A valve spindle with a 13.94 mm journal needs a bearing that keeps it off the aluminium around it. Measured upward from the bearing's lower end, the housing offers an 18.00 mm bore 12 mm deep, with a 14 mm sealing bore below. The journal begins at 0.4 mm, and a light wave washer, 15 to 18 mm across, presses on the top face with about 8 N. A forced lever pulls sideways with 200 N at 39.5 mm, while the spindle's stop can push the same way with 2.47 kN at 16.1 mm. The spindle turns a quarter turn at a time. At assembly, O-rings standing 14.7 mm across on the spindle are pushed down through the bearing. It is greased, lies outside the fuel, and must pass static charge from spindle to housing. The yearly need is 1,500.

Slow turning under an overhung load, with an electrical path, suits phosphor bronze; a plastic liner would insulate. About the middle of the 10.6 mm contact length, a forced lever gives 2,470 × 10.4 + 200 × 34 = 32,500 N mm. The upper edge then bears 2,670 / (14 × 10.6) + 6 × 32,500 / (14 × 10.6²) = 142 MPa, and drawn bronze bar yields at about 300 MPa.

The bush fills the 12 mm depth. Its bore is 14 mm and its outside is 18.04 mm, for a 0.04 mm press fit. Pressing closes the bore by about 0.02 mm, which leaves about 0.04 mm of play. Bore and outside are turned in one chucking, so they run true to each other.

A 1 mm lead-in opens the top of the bore to 15.2 mm, wider than the O-rings that must pass. The lower outside edge is tapered over 1 mm to start the pressing.

The part in OpenSCAD (millimetres):

```openscad
// Bush.

$fn = 96;

edge = 0.4;
gland_d = 14;
gland_lead_in = 1;
bush_d = 18;
bush_l = 12;
bush_grip = 0.04;
lead_in_slope = tan(30);
gland_mouth_r = gland_d / 2 + gland_lead_in * lead_in_slope;
bush_outside = [
    [bush_d / 2 - edge, 0],
    [(bush_d + bush_grip) / 2, gland_lead_in],
    [(bush_d + bush_grip) / 2, bush_l]
];
bush_inside = [
    [gland_mouth_r, bush_l],
    [gland_d / 2, bush_l - gland_lead_in],
    [gland_d / 2, 0]
];

module bush() {
    rotate_extrude()
        polygon(concat(bush_outside, bush_inside));
}

bush();
```
